A robot's lower plastic cover needs something firm to be fixed to at each of its four corners. This bracket hangs from the deck above and provides it.

- Datum: the robot's vertical axis at floor level; distances run outward along a diagonal.
- The deck's underside is at z = 181. It is 4 mm thick, with 4.5 mm holes at 212.5 and 228.5.
- The cover has an inside flat, 25 wide, at 248.5, with 4.5 mm holes at z = 66 and 120. The wall there is 3.7 thick.
- The cover is fixed from outside, and nobody can reach behind it then.
- A 40 N inward push at the cover's lower edge, z = 27, may fall on one bracket alone.
- Indoors, with wet floor cleaning.
- Four a robot, 8,000 a year.

With no access from behind, the bracket must hold the threads itself. A 4 mm steel strip gives M4 screws 4 mm of thread, so there are no loose nuts.

One bend makes it: a 45 mm foot under the deck and a 125 mm leg down the cover's flat, ending 10 mm below the lower screw. It is laser-cut from S235, bent round a 4 mm inside radius, tapped and zinc plated against mop water.

The push bends the foot most at its outer screw hole, where 16 of the 20 mm width is left. The stress is 40 N × 152 mm / (16 × 4² / 6) = 143 MPa, against a yield of 235. At 3 mm thick it would reach about 250 MPa and bend for good.

CAD program (CadQuery, mm):

```python
"""Skirt hanger. An angle under each corner of the deck, which takes two skirt screws from outside.

Drawn upside down: z runs down from the deck's underside, x inward from the flat of the skirt, the lower cover.
"""

import cadquery as cq

SKIRT_SCREW_Z = (66, 120)
DECK_Z = 181
HANGER_T, HANGER_W, HANGER_FOOT, HANGER_HOLES = 4, 20, 45, (20, 36)


def folded(path, thickness, width):
    """An angle bent at a radius of one thickness; path is its outer face, as (x, z) corners."""
    (x0, top), (_, z0), (foot, _) = path
    x1, z1 = x0 + thickness, z0 + thickness
    return (
        cq.Workplane("XZ")
        .polyline([*path, (foot, z1), (x1, z1), (x1, top)])
        .close()
        .extrude(width / 2, both=True)
        .edges(cq.selectors.NearestToPointSelector((x0, 0, z0)))
        .fillet(2 * thickness)
        .edges(cq.selectors.NearestToPointSelector((x1, 0, z1)))
        .fillet(thickness)
    )


HANGER_PATH = [(0, DECK_Z - SKIRT_SCREW_Z[0] + 10), (0, 0), (HANGER_FOOT, 0)]

hanger = (
    folded(HANGER_PATH, HANGER_T, HANGER_W)
    .copyWorkplane(cq.Workplane("XY"))
    .pushPoints([(x, 0) for x in HANGER_HOLES])
    .circle(4 / 2)
    .cutBlind(HANGER_T)
    .copyWorkplane(cq.Workplane("YZ"))
    .pushPoints([(0, DECK_Z - z) for z in SKIRT_SCREW_Z])
    .circle(4 / 2)
    .cutBlind(HANGER_T)
)

result = hanger
```
